A 28 mm arm tube crosses our drone's 10 L HDPE tank. We need the piece that leads one end of it through the liquid and carries the arm's flange.

Distances run outward from the tank's vertical axis, along the tube.
- The flange's seat is a flat at 142 mm. The shell there is about 140 mm in radius, 3 mm thick, and varies by 0.8 mm. Its opening is 72 mm.
- The inner opening is 34 mm, in the wall of a dry well. That wall lies between 25 and 43 mm out, and the piece may reach in to 20 mm.
- The flange runs 7.5 mm round five M5 headed inserts (hole 6.4 mm, 9.5 mm long) at (0, 23), (±23, 0) and (±12.5, -28) from the tube's axis, y up.

Worst force at the flange is 230 N, upwards. No liquid may reach tube or inserts, at 0.2 bar test pressure. 400 a year.

The piece must become one with an HDPE tank, so it is HDPE, turned from rod and fused into both openings. Each land tapers from 0.4 to 0.8 mm over its hole on the diameter; that excess melts into the bead. The nose land is 22 mm long and covers 22 to 44 mm from the axis, so it meets the well's wall wherever that lies.

The head is 16 mm thick. Insert holes 10.5 mm deep therefore stay blind, with 5.5 mm under them. Shared by five inserts, 230 N is 46 N each, under 1 MPa on the plastic.

Pad and holes are milled before welding, so no cutter touches the tank afterwards. The pad is 0.5 mm wider than the flange, except at the two lower screws, where the head's own edge cuts it off. It falls at 45 degrees to a rim that follows the shell, 0.8 mm proud to cover its variation. The 30.4 mm bore clears the tube by 1.2 mm all round.

The part in CadQuery (millimetres):

```python
"""Arm sleeve. z = 0 is the flange's seat, 142 mm from the tank's axis; z points outward along the tube, and y up.

The egg is the tank's outside; HIGH_Z, the tube's height, and EGG_Z count from the ground.
"""

import math
import cadquery as cq

HIGH_Z = 319
EGG_R, EGG_HALF, EGG_Z = 141, 183, 303
EGG_SLIM, EGG_POINT = 0.07, 0.035  # how much slimmer than an ellipse, and how much more so at the top
PAD_X = 142
SLEEVE_D, SLEEVE_BORE, SLEEVE_FROM = 34, 30.4, 22
SLEEVE_HEAD, SLEEVE_HEAD_T, PAD_RIM, PAD_BLEND = 72, 16, 0.5, 45  # a flange's pad is cut from its sleeve's head, for the mould has no side cores
HEAD_PROUD = 0.8  # a head is finished before it is welded, and stands out by as much as the moulding varies
WELD_BITE, WELD_LEAD, NOSE_LAND = (0.4, 0.8), 1.5, 22  # behind its lead-in, a land that is fused into a hole tapers between these oversizes on the diameter
INSERT, INSERT_RUN = {4: (5.6, 8), 5: (6.4, 9.5)}, 1  # hole and length, and the room under it
FLANGE_CORNER = 7.5
FLANGE_SCREWS = [(0, 23), (-23, 0), (-12.5, -28), (12.5, -28), (23, 0)]


def sin(a):
    return math.sin(math.radians(a))


def cos(a):
    return math.cos(math.radians(a))


def egg_point(angle, out=0.0):
    """Radius, height and the normal's rise on the egg's skin, `out` outside it; angle 0 is the top."""
    t = cos(angle)
    slim = 1 - EGG_SLIM * t**2 - EGG_POINT * t**3
    dr = EGG_R * (t * slim + sin(angle) ** 2 * (2 * EGG_SLIM * t + 3 * EGG_POINT * t**2))
    rise = math.degrees(math.atan2(dr, EGG_HALF * sin(angle)))
    return EGG_R * sin(angle) * slim + out * cos(rise), EGG_Z + EGG_HALF * t + out * sin(rise), rise


def egg(out=0.0):
    """The egg as it lies behind the flange's seat, with its axis along y."""
    points = [egg_point(a, out)[:2] for a in range(0, 181, 12)]
    return (
        cq.Workplane("XY", origin=(0, -HIGH_Z, -PAD_X))
        .spline(points, tangents=[(1, 0), (-1, 0)], scale=False)
        .close()
        .revolve(360, (0, 0, 0), (0, 1, 0))
    )


def flange_outline(less=0.0):
    """The outline that runs at one radius round the screw centres."""
    return cq.Workplane("XY").polyline(FLANGE_SCREWS).close().offset2D(FLANGE_CORNER - less)


def turned(points):
    """A half section, from (radius, z), revolved about z."""
    return cq.Workplane("XZ").polyline(points).close().revolve(360, (0, 0, 0), (0, 1, 0))


SLEEVE_L = PAD_X - SLEEVE_FROM


def weld_land(hole, start, end):
    """The half section of a land that goes into that hole, from its lead-in at z = start up to its thick end."""
    thin, thick = WELD_BITE
    return [((hole - thick) / 2, start), ((hole + thin) / 2, start + WELD_LEAD), ((hole + thick) / 2, end)]


def sleeve_outside():
    nose, head = weld_land(SLEEVE_D, -SLEEVE_L, NOSE_LAND - SLEEVE_L), weld_land(SLEEVE_HEAD, -SLEEVE_HEAD_T, 0)
    return [*nose, (nose[-1][0], -SLEEVE_HEAD_T), *head]


# the pad widens from the seat down into the egg
pad = flange_outline(-PAD_RIM).extrude(SLEEVE_HEAD_T, taper=-PAD_BLEND).mirror("XY")

bore, (d, length) = SLEEVE_BORE / 2, INSERT[5]
sleeve = turned([(bore, -SLEEVE_L), *sleeve_outside(), (bore + 0.5, 0), (bore, -0.5)])
holes = cq.Workplane("XY").pushPoints(FLANGE_SCREWS).circle(d / 2).extrude(-(length + INSERT_RUN))

result = egg(HEAD_PROUD).union(pad).intersect(sleeve).cut(holes)
```
